- Removable cover over four service windows along the front of an aluminium landing pad, 2,660 mm wide.
- Datum: x from the pad's middle, y rearward from its front edge, z = 0 on its top.
- Windows: 200 mm long, centred at x = ±120 and ±1,175, from y = 17 to 89.
- The pad has M3 threads at y = 37, x = ±260, ±780 and ±1,300.
- Centring bars slide across with their underside at z = 5, and nothing may touch them.
- A 100 kg technician may step on it, over a window.
- Outdoors: sun, rain, grit. It comes off with a hand tool, although the bars always stand over it; they can be moved along it.
- One per station, 40 a year.

With only 5 mm under the sliding bars, the cover has to be thin and its screws flush. A flat strip of 3 mm aluminium 5052-H32, laser cut to 2,660 × 99 mm, leaves 2 mm free. Unscrewed, it slides rearward under the bars; its end screws need the bars moved inward.

The thickness is checked over a window. With 1,000 N in the middle of the 72 mm span, on a strip 100 mm wide, the moment is 18 N m and the stress 18,000 / 150 = 120 MPa. The sheet yields near 190 MPa. The pad's narrow front edge there is still to be tested.

The strip laps the windows by 17 mm in front and 10 mm behind. Six countersunk M3 screws hold it. Over 2.6 m the hole positions add up, so the holes are 3.6 mm and are drilled in one set-up with the pad's. One strip over all four windows leaves no joints for grit between them.

CAD program (FreeCAD, mm):

```python
"""Front border. Here y = 0 is the line of the screws, 37 behind the pad's front edge, and z = 0 is the pad's top; the y values in the constants count from the station's middle."""

import FreeCAD as App
import Part
from FreeCAD import Vector

PAD_W = 2660
PAD_FRONT, PAD_REAR = -657, 678
BORDER_T, BORDER_EDGES = 3, ((PAD_FRONT, -558), (650, PAD_REAR))
BORDER_SCREW_XS, BORDER_SCREW_YS = (-1300, -780, -260, 260, 780, 1300), (-620, 665)
BORDER_HOLE_D = 3.6
SINK = 2.24  # ISO 10642 head, in diameters
Z = Vector(0, 0, 1)


def grid(xs, ys, zs):
    return [Vector(x, y, z) for x in xs for y in ys for z in zs]


def both(size, middle=0):
    return (middle - size, middle + size)


def block(xs, ys, zs):
    return Part.makeBox(xs[1] - xs[0], ys[1] - ys[0], zs[1] - zs[0], Vector(xs[0], ys[0], zs[0]))


def holes(shape, points, way, d, depth):
    return shape.cut([Part.makeCylinder(d / 2, depth, p, way) for p in points])


def chamfered(shape, points, way, d, size):
    """A 45 degree lead-in on the mouth of a hole of diameter d."""
    return shape.cut([Part.makeCone(d / 2 + size, d / 2, size, p, way) for p in points])


def countersunk(shape, points, way, d, depth, clear):
    shape = holes(shape, points, way, clear, depth)
    return chamfered(shape, points, way, clear, (SINK * d - clear) / 2)


ys = BORDER_EDGES[0]
screw_y = BORDER_SCREW_YS[0]

strip = block(both(PAD_W / 2), (ys[0] - screw_y, ys[1] - screw_y), (0, BORDER_T))
strip = countersunk(strip, grid(BORDER_SCREW_XS, [0], [BORDER_T]), -Z, 3, BORDER_T, BORDER_HOLE_D)

result = strip.removeSplitter()
Part.show(result)
```
